- The can of a spring balancer: it ties the upper end piece to the lower one and guides what moves inside.
- Datum: the ledge in the upper end piece. The lower ledge is 667 mm away. Both end pieces are weldable steel with sockets of 201.5 mm.
- The lower end piece has a 190 mm mouth, the only way in once the can is assembled.
- A bronze ring, 188.2 mm across, slides inside for 240 mm at up to 0.4 m/s.
- A coil spring, 180 mm outside, is kept from buckling by the can.
- Pull: 16 kN, cycling.
- Grease inside; dust and knocks outside.
- 300 a year.

The bore decides this part. It guides a sliding ring with little play, so I start from cold-drawn cylinder tube, which is already round and straight, and not from ordinary welded pipe.

The outside is 200 mm, which leaves 1.5 mm in the sockets for easy entry before welding. The bore is 188.5 mm: 0.3 mm of play for the ring and 4.25 mm all round the spring.

The wall is then 5.75 mm. Its 3,500 mm² carry 16 kN at under 5 MPa, so pull doesn't matter; the wall is there for welding and for knocks.

Welding draws the ends in. The tube is therefore sawn to 667 mm, welded to both end pieces, and only then honed, through the 190 mm mouth. The 188.5 mm is the honed size: the tube is bought as 200 x 6 mm, drawn for honing, and its 188 mm bore leaves the hone 0.5 mm of the diameter to take off. S355 suits both steps. The outside is painted.

The part in build123d (millimetres):

```python
"""Balancer tube."""

from build123d import *

CAN_D = 200
CAN_TOP = 98
CAN_END = 785
CAN_BORE = 188.5
COLLAR_LEDGE = 20


def make_disc(d, bore_d, t, *holes):
    """A flat ring with holes (diameter, places)."""
    with BuildPart() as disc:
        with BuildSketch():
            Circle(d / 2)
            for size, places in [(bore_d, [(0, 0)])] * (bore_d > 0) + list(holes):
                with Locations(*places):
                    Circle(size / 2, mode=Mode.SUBTRACT)
        extrude(amount=t)
    return disc.part


d = CAN_D
bore_d = CAN_BORE
length = CAN_END - COLLAR_LEDGE - CAN_TOP

result = make_disc(d, bore_d, length)
```
